This forearm carries a welding robot's wrist and its two drives, amid spatter; 400 a year. x runs forward along the roll axis, y left, z up; the wrist axis crosses at x = 685.

Behind: a reducer output, face x = 224, 76 spigot, twelve M4 on 57; leads pass in a 25 sleeve with a 42 × 7 seal. A fixed tube ends at x = 220.

The wrist is 136 wide. Right of it: reducer, body 62, seat y = -81, six M4 on 71. Left: bearing 65 × 85 × 10, outer face y = 83, retained by four M3 on 92; the reducer centres the wrist.

Motors, 40 square, reach 110 inboard. Their 80 × 42 plates slide 3 each way about (x, z) = (403, 66), y = -80, and (331, 66), y = 76. An idler, body 24, flange 56, sits at (441, 58), y = 76, sliding 2 each way. Belts and pulleys reach y = ±105 under separate covers.

Peak torques: roll 98 N m, wrist 54.

The wrist must be held from both sides while two motors lie between the same walls, so the forearm is a fork that arches over from a round root. It hangs far out on the robot, so I choose aluminium: A356, sand-cast and brought to T6, with the seats milled.

The prongs stand 142 apart, which leaves 3 mm each side of the wrist, so their inner faces can stay as cast. Each prong is a shallow tray with a 6.5 mm floor and an 8 mm rim at y = ±92; the belts run over its floor, two of the three above the rim, and the cover closes it.

The root's web is 26 mm thick under the twelve screws. At peak roll torque each carries 98 / 0.0285 / 12 = 287 N.

The bearing's bore is 85.06: the ring slides in and is set with retaining compound, because the reducer opposite already fixes the axis. The motor seats are milled longer than the plates so that the belts can be tensioned.

The model, in build123d:

```python
"""Forearm."""

import math
from collections import namedtuple
from functools import cache
from build123d import *

FOREARM = 685
CENTRE = (0, 0)
J5_AT = (FOREARM, 0)
DRAFT = 1.3  # on walls that a pattern forms
STOCK = 2.5  # on cast faces that are machined
LEAD_IN = 0.6
BOND = 0.06  # play round a support bearing's outer ring: it slides in, the reducer centres it, and retaining compound sets it there
PITCH = {3: 0.5, 4: 0.7, 5: 0.8, 6: 1, 8: 1.25, 10: 1.5, 12: 1.75, 16: 2}
CLEAR = {3: 3.4, 4: 4.5, 5: 5.5, 6: 6.6, 8: 9, 10: 11, 12: 13.5, 16: 18}
NOTCH, NOTCH_DEPTH = 2, 3  # zero marks: a notch on each side of a joint, in line at its zero


def spot(axis, at, h):
    u, v = at
    return Vector({"x": (h, u, v), "y": (u, h, v), "z": (u, v, h)}[axis])


def seat(axis, at, h, way=1, turn=0):
    """A place on a face, its z pointing along the axis (way 1) or against it (way -1)."""
    return Plane(spot(axis, at, h), spot(axis, (1, 0), 0), spot(axis, CENTRE, way)).location * Rot(0, 0, turn)


def polar(r, angle, at=CENTRE):
    return at[0] + r * math.cos(math.radians(angle)), at[1] + r * math.sin(math.radians(angle))


def ring(pcd, count, start=0, at=CENTRE):
    return [polar(pcd / 2, start + 360 * k / count, at) for k in range(count)]


def shifted(points, at):
    return [(p[0] + at[0], p[1] + at[1], *p[2:]) for p in points]


def lean(height):
    return abs(height) * math.tan(math.radians(DRAFT))


def corners(*points, r=0):
    """An outline from corner points (u, v) or (u, v, radius), as the circles that it wraps counter-clockwise; a hollow corner has a negative radius."""
    points = [(*p, r)[:3] for p in points]
    if sum(a[0] * b[1] - a[1] * b[0] for a, b in zip(points, points[1:] + points[:1])) < 0:
        points.reverse()
    circles = []
    for before, (u, v, radius), after in zip(points[-1:] + points, points, points[1:] + points[:1]):
        a, b = Vector(u - before[0], v - before[1]).normalized(), Vector(after[0] - u, after[1] - v).normalized()
        radius = math.copysign(radius, a.cross(b).Z)
        reach = radius / (1 + a.dot(b))
        circles.append((u - (a.Y + b.Y) * reach, v + (a.X + b.X) * reach, radius))
    return circles


def oblong(u0, u1, v0, v1, r=0):
    return corners((u0, v0), (u1, v0), (u1, v1), (u0, v1), r=r)


def contour(circles, axis="z", h=0, inset=0):
    """The wire of lines and arcs that wraps the circles, moved inward by inset."""
    ways = [math.atan2(b[1] - a[1], b[0] - a[0]) - math.asin((b[2] - a[2]) / math.dist(a[:2], b[:2])) for a, b in zip(circles, circles[1:] + circles[:1])]
    arcs = []
    for (u, v, r), come, go in zip(circles, ways[-1:] + ways, ways):
        radius = math.copysign(max(math.copysign(1, r) * (r - inset), min(abs(r), 1)), r) if r else 0
        slide = (radius - r + inset) / (1 + math.cos(go - come)) if abs(radius - r + inset) > 1e-9 else 0
        u, v = u - (math.sin(come) + math.sin(go)) * slide, v + (math.cos(come) + math.cos(go)) * slide
        sweep = (go - come) % math.tau if r > 0 else -((come - go) % math.tau)
        arcs.append([spot(axis, (u + radius * math.sin(a), v - radius * math.cos(a)), h) for a in ((come, come + sweep / 2, go) if r else (come,))])
    edges = []
    for arc, following in zip(arcs, arcs[1:] + arcs[:1]):
        if len(arc) > 1:
            edges.append(Edge.make_three_point_arc(*arc))
        edges.append(Edge.make_line(arc[-1], following[0]))
    return Wire(edges)


def slab(axis, circles, h0, h1, inset=0):
    """The outline extruded from h0 to h1."""
    return Solid.extrude(Face(contour(circles, axis, h0, inset)), spot(axis, CENTRE, h1 - h0))


def drafted(axis, circles, h0, h1, inset=0):
    """The outline at h0, leaning in by the draft as far as h1."""
    return Solid.make_loft([contour(circles, axis, h0, inset), contour(circles, axis, h1, inset + lean(h1 - h0))], ruled=True)


def parted(axis, circles, parting, *ends, inset=0):
    """The outline at the parting, leaning in by the draft toward each end."""
    return Solid.make_loft([contour(circles, axis, h, inset + lean(h - parting)) for h in sorted({parting, *ends})], ruled=True)


def revolved(axis, at, *profile):
    """A section of corners (r, h) or (r, h, radius) revolved about the axis."""
    return Solid.revolve(Face(contour(corners(*profile), "y")), 360, Axis.Z).transform_shape(seat_matrix(axis, at))


def seat_matrix(axis, at):
    return Plane(seat(axis, at, 0, 1, 7)).reverse_transform


def rod(axis, at, d, h0, h1):
    return Solid.make_cylinder(d / 2, abs(h1 - h0), Plane(seat(axis, at, min(h0, h1), 1, 7)))


Facing = namedtuple("Facing", "name axis outline floor top")
Recess = namedtuple("Recess", "name axis at d floor top fit mouth behind island", defaults=(False, None, False, 0))  # mouth: where its lead-in lies; behind: back-faced through a bore so wide; island: what stays in its middle
Slot = namedtuple("Slot", "name axis ends width floor top ball", defaults=(False,))  # ball: its floor is round
Holes = namedtuple("Holes", "name axis points d top bottom tap flat ream jig pitch", defaults=(None, False, False, False, None))  # tap: where the full thread ends


def tapped(name, axis, points, m, top, depth, way=1, through=False, spare=3, **more):
    """Threads from a face that looks along way; a blind one is drilled deeper by the spare pitches."""
    pitch = more.get("pitch") or PITCH[m]
    return Holes(name, axis, points, m, top, top - way * (depth + (1 if through else spare * pitch)), top - way * (depth + (1 if through else 0)), **more)


def zero_mark(joint, axis, at, r, angle, face, way=1):
    """A notch through the rim, of radius r, of a face that looks along way."""
    return Slot(f"{joint} zero mark", axis, [polar(r + NOTCH, angle, at), polar(r - NOTCH / 2, angle, at)], NOTCH, face - way * NOTCH_DEPTH, face + way * 0.5)


def tap_drill(holes):
    return round(holes.d - (holes.pitch or PITCH[holes.d]) + 0.001, 1)


def removed(cut):
    """What a feature takes away."""
    if isinstance(cut, Facing):
        return [slab(cut.axis, cut.outline, cut.floor, cut.top)]
    if isinstance(cut, Slot) and cut.ball:
        start, end = [spot(cut.axis, at, cut.floor + math.copysign(cut.width / 2, cut.top - cut.floor)) for at in cut.ends]
        return [Solid.make_cylinder(cut.width / 2, (end - start).length, Plane(start, z_dir=end - start))]
    if isinstance(cut, Slot):
        return [slab(cut.axis, [(*at, cut.width / 2) for at in cut.ends], cut.floor, cut.top)]
    if isinstance(cut, Recess):
        r, way = cut.d / 2, math.copysign(1, cut.top - cut.floor)
        wall = [(r, cut.top)] if cut.mouth is None else [(r, cut.mouth - way * LEAD_IN), (r + 2 * LEAD_IN, cut.mouth + way * LEAD_IN)]
        return [revolved(cut.axis, cut.at, (cut.island / 2, cut.floor), (r, cut.floor), *wall, (cut.island / 2, wall[-1][1]))]
    way = math.copysign(1, cut.top - cut.bottom)
    r, mouth = (cut.d if cut.tap is None else tap_drill(cut)) / 2, cut.top + way * 0.5
    thread = [] if cut.tap is None else [(r, cut.tap), (cut.d / 2, cut.tap)]
    wall = thread[1:] if cut.tap == cut.bottom else [(r, cut.bottom), *thread]
    point = cut.bottom - way * (0 if cut.flat else r * math.tan(math.radians(31 if cut.jig and cut.tap is None else 20)))
    return [revolved(cut.axis, at, (0, point), *wall, (cut.d / 2, mouth), (0, mouth)) for at in cut.points]


def machine(cuts):
    """Cuts the features from the part that is being built."""
    add([solid for cut in cuts for solid in removed(cut)], mode=Mode.SUBTRACT)


Belt = namedtuple("Belt", "pitch teeth driver driven phase", defaults=(0.5,))  # round-tooth belts, 9 wide; teeth of the belt and its two pulleys, and where its first tooth stands
J5_BELT = Belt(3, 223, 30, 30)
J6_MOTOR_BELT = Belt(3, 104, 30, 30, 0.73)
J6_WRIST_BELT = Belt(3, 197, 30, 30)


def pitch_radii(belt):
    return [teeth * belt.pitch / math.tau for teeth in (belt.driver, belt.driven)]


def span(belt):
    """The distance between the pulleys at which the belt is taut."""
    (r1, r2), a = pitch_radii(belt), 0
    for _ in range(6):
        distance = (belt.pitch * belt.teeth - r1 * (math.pi + 2 * a) - r2 * (math.pi - 2 * a)) / (2 * math.cos(a))
        a = math.asin((r1 - r2) / distance)
    return distance


GROMMET_D = 20
TUBE_FACE = 220
ROOT_FACE, ROOT_FRONT, ROOT_D = TUBE_FACE + 1.5, 252, 148
J4_OUTPUT = 224
J4_OUT_D = 76
J4_OUT_PCD = 57
J4_WEB = 250
ROOT_BORE, SLEEVE_SEAL = 40, (25, 42, 7)  # a lip seal in the root runs on the cable sleeve, and closes the way through J4 to its belt
SLEEVE_SEAL_FLOOR = J4_OUTPUT + SLEEVE_SEAL[2] + 1
ROOT_RELIEF = (44, 68, 243)  # the cored ring in the root's back, with a rib above and one below: its two radii and its floor
GAP = 71
POCKET_FLOOR = 76
COVER_FACE = 92
PRONG = [(251, 23, 10), (432, -47, -60), (583, -110, -78), (FOREARM, 0, 61), (635, 180, -120), (445, 39, 60), (308, 69, 30), (251, 68, 10)]
COVER_SCREWS = [(738, -10), (653, 53), (432, 92), (249, 69), (249, 21), (412, 20), (630, -34)]


def back_from(at, belt, z):
    return at[0] - math.sqrt(span(belt) ** 2 - (z - at[1]) ** 2), z


J5_MOTOR_AT, IDLER_AT = back_from(J5_AT, J5_BELT, 66), back_from(J5_AT, J6_WRIST_BELT, 58)
J6_MOTOR_AT = back_from(IDLER_AT, J6_MOTOR_BELT, 66)
PLATE_OUTLINE = corners((-38, -21), (22, -21), (42, -6), (42, 6), (22, 21), (-38, 21), r=5)
PLATE_SCREWS = [(34, 0), (-30, 12), (-30, -12)]
IDLER_SCREWS = ring(44, 2, 0) + [polar(22, 90)]
PLATE_SLIDE, IDLER_SLIDE = 3, 2  # each way, to tension the belts
J5_PLATE_SEAT = POCKET_FLOOR + 4  # a pad brings the J5 motor's shaft right through its pulley
WRIST_MOTORS = [(-1, J5_MOTOR_AT, J5_PLATE_SEAT), (1, J6_MOTOR_AT, POCKET_FLOOR)]  # side, axis and seat
J5_SEAT, J5_BODY, J5_PCD = 81, 62, 71
J5_PIN, J5_PIN_D = (-52, 12), 4  # zeroing pin through the right prong into the wrist's barrel, between the belt's runs; a plug shuts the hole once the pin is out
SUPPORT_FACE, SUPPORT_OD, SUPPORT_PCD = 83, 85, 92
FIXTURE_HOLES = [(272, 54), (530, 42), (604, 14)]  # they hold it on the mill; the two that lead outside are plugged
WEB_Z, WRIST_LEADS = 36, [(367, way * 13.5) for way in (1, -1)]  # underside of the motor room, and its lead holes
PLUG_CLAMP_AT = (318, 0)
PLUG_BOSS_Z = WEB_Z - 3
SENSOR_CLIP_AT = (445, 34)


def prong_room(way, y0, y1):
    """The belt room of a prong, less the screw bosses."""
    return slab("y", PRONG, way * y0, way * y1, 8) - [rod("y", at, 15, way * (y0 - 1), way * (y1 + 1)) for at in COVER_SCREWS]


@cache
def forearm_casting():
    web = corners((240, -38), (350, -24, 600), (445, -13, 600), (530, -15, 500), (614, -29, 4), (618, 0), (450, 45), (240, 45))
    band = corners((244, 12), (436, 12), (612, -38), (618, -5), (450, 46), (244, 46))
    with BuildPart() as arm:
        add(parted("y", PRONG, 0, -COVER_FACE - STOCK, COVER_FACE + STOCK, inset=-lean(COVER_FACE)))
        add(slab("y", corners((230, -80), (760, -80), (760, 120), (500, 120), (470, 92), (470, WEB_Z, 10), (230, WEB_Z)), -GAP, GAP), mode=Mode.SUBTRACT)
        add([drafted("y", web, way * 55, way * 64) for way in (1, -1)] + [slab("y", band, way * 60, way * (GAP + 1), 2.5) for way in (1, -1)])
        add(revolved("x", CENTRE, (0, ROOT_FACE - 5), (ROOT_D / 2, ROOT_FACE - 5), (ROOT_D / 2 - 0.5, ROOT_FRONT, 4), (0, ROOT_FRONT)) & parted("y", oblong(ROOT_FACE - STOCK - 1.5, 300, -99, 99), 0, -90, 90))
        add(rod("z", PLUG_CLAMP_AT, 16, PLUG_BOSS_Z, WEB_Z + 1))
        hub, rim, floor = ROOT_RELIEF
        ribs = [slab("x", oblong(-5, 5, 0, 80), 200, 250), slab("x", oblong(-14, 14, -80, 0), 200, 250)]
        add(revolved("x", CENTRE, (hub, 210), (rim, 210), (rim, floor, 4), (hub, floor, 4)) - ribs, mode=Mode.SUBTRACT)
        add(slab("y", corners((258, 42), (464, 42), (464, 91), (440, 94), (308, 94), (258, 74), r=5), -68, 68), mode=Mode.SUBTRACT)  # motor room
        add([prong_room(way, POCKET_FLOOR + 1.5, COVER_FACE + 5) for way in (1, -1)], mode=Mode.SUBTRACT)
        add([rod("y", J5_AT, 88, -GAP - 2, -J5_SEAT - STOCK), rod("y", J5_AT, 98, GAP + 2, SUPPORT_FACE + STOCK)])
        add([rod("y", J5_AT, J5_BODY - 2 * STOCK, -100, -60), rod("y", J5_AT, SUPPORT_OD - 10, 60, 100), rod("x", CENTRE, 35, 210, 256)], mode=Mode.SUBTRACT)
        add(slab("y", shifted(PLATE_OUTLINE, J5_MOTOR_AT), -GAP - 2, -J5_PLATE_SEAT - 1.5))
        add([slab("y", shifted(oblong(-24, 24, -23.5, 23, 4), at), way * 60, way * 90) for at, way in ((J5_MOTOR_AT, -1), (J6_MOTOR_AT, 1))], mode=Mode.SUBTRACT)
    return arm.part


FOREARM_CUTS = [
    *[Holes("fixture holes", "y", FIXTURE_HOLES, 5.5, way * (POCKET_FLOOR + 1.5), way * 59, jig=True) for way in (1, -1)],
    Facing("root face", "x", oblong(-90, 90, -90, 90), ROOT_FACE, ROOT_FACE - STOCK - 2),
    Recess("J4 output seat", "x", CENTRE, J4_OUT_D, J4_OUTPUT, ROOT_FACE - 1, True, ROOT_FACE),
    Holes("J4 output screws", "x", ring(J4_OUT_PCD, 12, 15), CLEAR[4], J4_OUTPUT, ROOT_FRONT + 1),
    Recess("conduit bore", "x", CENTRE, ROOT_BORE, ROOT_FRONT + 1, J4_OUTPUT - 1),
    Recess("sleeve seal seat", "x", CENTRE, SLEEVE_SEAL[1], SLEEVE_SEAL_FLOOR, J4_OUTPUT - 1, True, J4_OUTPUT),
    Recess("J4 screw seat", "x", CENTRE, 68, J4_WEB, J4_WEB + 4, behind=ROOT_BORE),
    *[cut for way, motor, floor in WRIST_MOTORS for cut in (
        Facing("cover face", "y", oblong(225, 765, -80, 120), way * COVER_FACE, way * (COVER_FACE + STOCK + 1)),
        tapped("cover screws", "y", COVER_SCREWS, 4, way * COVER_FACE, 10, way),
        Facing("motor plate seat", "y", shifted([(x + math.copysign(PLATE_SLIDE - 1.5, x), z, r + 2) for x, z, r in PLATE_OUTLINE], motor), way * floor, way * COVER_FACE),
        tapped("motor plate screws", "y", shifted(PLATE_SCREWS, motor), 4, way * floor, floor - 66, way, True))],
    zero_mark("J4", "x", CENTRE, ROOT_D / 2, 90, ROOT_FACE, -1),
    Holes("J5 zeroing hole", "y", shifted([J5_PIN], J5_AT), J5_PIN_D, -POCKET_FLOOR - 1.5, -GAP + 1, ream=True),
    tapped("plug clamp screw", "z", [PLUG_CLAMP_AT], 4, PLUG_BOSS_Z, 9, -1, True, jig=True),
    tapped("sensor lead clip screw", "z", [SENSOR_CLIP_AT], 5, WEB_Z, 6, -1, True, jig=True),
    Holes("lead holes", "z", WRIST_LEADS, GROMMET_D, WEB_Z, WEB_Z + 7, jig=True),
    Recess("J5 unit seat", "y", J5_AT, 90, -J5_SEAT, -J5_SEAT - STOCK - 1),
    Recess("J5 unit pilot", "y", J5_AT, J5_BODY, -GAP + 1, -J5_SEAT - 1, True, -J5_SEAT),
    tapped("J5 unit screws", "y", ring(J5_PCD, 6, 30, J5_AT), 4, -J5_SEAT, J5_SEAT - GAP, -1, True),
    Recess("bearing ring seat", "y", J5_AT, 99, SUPPORT_FACE, COVER_FACE + 1),
    Recess("6813 seat", "y", J5_AT, SUPPORT_OD + BOND, SUPPORT_FACE - 10, SUPPORT_FACE + 1, True, SUPPORT_FACE),
    Recess("6813 shoulder", "y", J5_AT, SUPPORT_OD - 5, GAP - 1, SUPPORT_FACE - 9),
    tapped("bearing ring screws", "y", ring(SUPPORT_PCD, 4, 45, J5_AT), 3, SUPPORT_FACE, 7),
    Recess("idler seat", "y", IDLER_AT, 56.5 + 2 * IDLER_SLIDE, POCKET_FLOOR, COVER_FACE + 1),
    Recess("idler opening", "y", IDLER_AT, 25 + 2 * IDLER_SLIDE, 60, POCKET_FLOOR + 1),
    tapped("idler screws", "y", shifted(IDLER_SCREWS, IDLER_AT), 4, POCKET_FLOOR, 12),
]

with BuildPart() as arm:
    add(forearm_casting())
    machine(FOREARM_CUTS)

result = arm.part
```
